Where the inlet tube enters a muffler, the shell is only 1.0 mm thick and needs help. Design the piece that joins the two, gas-tight.

Take zero on the tube's axis, at the centre of the shell's rounded nose. The nose has an outside radius of 55 there and runs straight along the body. Above the axis the round part goes on for 48 degrees before the curve flattens; below there's plenty. The shell has a 58 mm hole. The tube is 55.4 outside and ends 61 from zero, where another pipe is welded into it. A bracket also holds it, 24 on the far side of zero.

With 100 N hanging on the far end of the pipe, the tube pushes sideways on this piece with about 480 N. Salt and heat outside, 0.3 bar inside. Yearly need: 3,000.

The job is to move the tube's weld off the thin sheet and spread its push over a longer weld. A plate does that: 2.0 aluminised DC01, twice the shell, laser cut and pressed in a die to an inside radius of 55 so that it lies close on the nose. Rolls would leave the ends of so short a plate flat and kink it at the opening.

It measures 86 along the body and 74 across the curve. The 74 covers 42 degrees either side of the axis, inside the 48 available, so one radius fits everywhere. Lengthways there are 15 mm of plate beyond the opening on each side. The corners are rounded to 4, so the weld can run round without stopping.

The opening follows the tube with 0.4 play, 55.8 in all. The tube therefore centres the plate before welding, and the plate covers the gap in the shell's 58 hole.

At its crest the plate reaches 57 from zero. The tube stands 4 mm out of it there, and further at the sides, which leaves an edge for the ring weld.

The part in CadQuery (millimetres):

```python
"""Saddle."""

import cadquery as cq

LENGTH = 610
NOSE_R = 55
SLIP = 0.4  # play of what slips together before welding
INLET_D = 50
SADDLE_W, SADDLE_H, SADDLE_CORNER = 86, 74, 4
SADDLE_T = 2
STUB_T = 2.5
STUB_D = INLET_D + SLIP + 2 * STUB_T


def patch(outline, radius, t):
    """A plate that lies on a face curved about x; the origin is the middle of its underside."""
    nose = cq.Workplane("YZ").center(0, -radius).circle(radius).extrude(LENGTH / 2, both=True)
    column = cq.Workplane("XY", origin=(0, 0, -radius)).placeSketch(outline).extrude(radius + t)
    seat = nose.intersect(column).faces(">Z").val()
    return cq.Workplane(obj=seat.thicken(t))


outline = (
    cq.Sketch()
    .rect(SADDLE_W, SADDLE_H)
    .vertices()
    .fillet(SADDLE_CORNER)
    .reset()
    .circle((STUB_D + SLIP) / 2, mode="s")
)

result = patch(outline, NOSE_R, SADDLE_T)
```
